The cable harness of a robot arm rises through the base joint, inside a hollow shaft that spins at up to 3,200 rpm. This part keeps the two apart.

Heights are measured downward from the floor of a recess in the turret, on the joint's axis.
- The recess is 66.4 mm across and 7.5 mm deep. Its floor can be drilled and tapped, and has a 40 mm opening for the harness.
- The part turns with the turret, ±170°.
- The spinning shaft has a 42 mm bore. Its end face, 55 mm across, starts at 7 mm. The pulley at its lower end stops at 88.5 mm, and the screw heads there at 91.5 mm.
- The harness is 18 mm thick and twists as the joint turns. It must not chafe on the wall or the mouths. The base holds it from below, in a clamp that starts at 166 mm and lies 11 mm off the axis.
- Some grease is present.
- 300 a year.

The harness has to be shielded past the last spinning screw head at 91.5 mm, so the tube is 94 mm long. Its 40 mm outside leaves 1 mm all round in the 42 mm shaft. A 2 mm wall then gives a 36 mm bore, twice the harness's thickness, so the bundle can twist freely.

I turn it from acetal. The cables slide on it easily, and grease doesn't harm it. A turned part needs no tooling at 300 a year.

A 66 mm flange centres the tube in the recess. It is 3 mm thick, and four M3 screws on a 55 mm circle hold it. Their 3 mm heads end at 6 mm, 1 mm short of the spinning shaft.

The upper mouth has a 1.5 mm chamfer, because the harness bends there. The lower one is rounded to a 1 mm radius, half the wall. The base's clamp holds the harness 11 mm off the axis, so its side stands 20 mm out, and the bore's wall is at 18 mm. The harness therefore leans on this edge, which turns against it by up to 170° each way. A 0.4 mm break would be too sharp for that.

The part in FreeCAD (millimetres):

```python
"""J1 cable tube."""

import math
import FreeCAD as App
import Part
from FreeCAD import Vector

CENTRE = (0, 0)
LEAD = 0.5  # lead-in chamfer of seats and spigots
CLEARANCE = {3: 3.4, 4: 4.5, 5: 5.5, 6: 6.6, 8: 9, 12: 13.5}
R40_HOLLOW_BORE = 42


def polar(radius, angle, centre=CENTRE):
    return centre[0] + radius * math.cos(math.radians(angle)), centre[1] + radius * math.sin(math.radians(angle))


def bolt_circle(d, count, centre=CENTRE, start=None):
    start = 180 / count if start is None else start
    return [polar(d / 2, start + 360 * k / count, centre) for k in range(count)]


def tube(outside, bore, flange, thickness, length):
    """A flanged liner for a hollow shaft, its mouths eased for the harness."""
    r, b = outside / 2, bore / 2
    rounding = (r - b) / 2  # the harness leans on the far mouth, which is rounded by half the wall
    u, v = polar(rounding, 135, (b + rounding, length - rounding))
    outline = Part.makePolygon([
        Vector(b, 0, length - rounding),
        Vector(b, 0, 1.5),
        Vector(b + 1.5, 0, 0),
        Vector(flange / 2, 0, 0),
        Vector(flange / 2, 0, thickness),
        Vector(r, 0, thickness),
        Vector(r, 0, length - LEAD),
        Vector(r - LEAD, 0, length),
        Vector(b + rounding, 0, length),
    ])
    mouth = Part.Arc(
        Vector(b + rounding, 0, length),
        Vector(u, 0, v),
        Vector(b, 0, length - rounding),
    ).toShape()
    profile = Part.Face(Part.Wire(outline.Edges + [mouth]))
    return profile.revolve(Vector(0, 0, 0), Vector(0, 0, 1), 360)


J1_TUBE = tube(R40_HOLLOW_BORE - 2, 36, 66, 3, 94)
J1_TUBE_SCREWS = bolt_circle(55, 4)
J1_TUBE_CUT = [Part.makeCylinder(CLEARANCE[3] / 2, 3 + 0.5, Vector(x, y, 0)) for x, y in J1_TUBE_SCREWS]

result = J1_TUBE.cut(J1_TUBE_CUT)
Part.show(result)
```
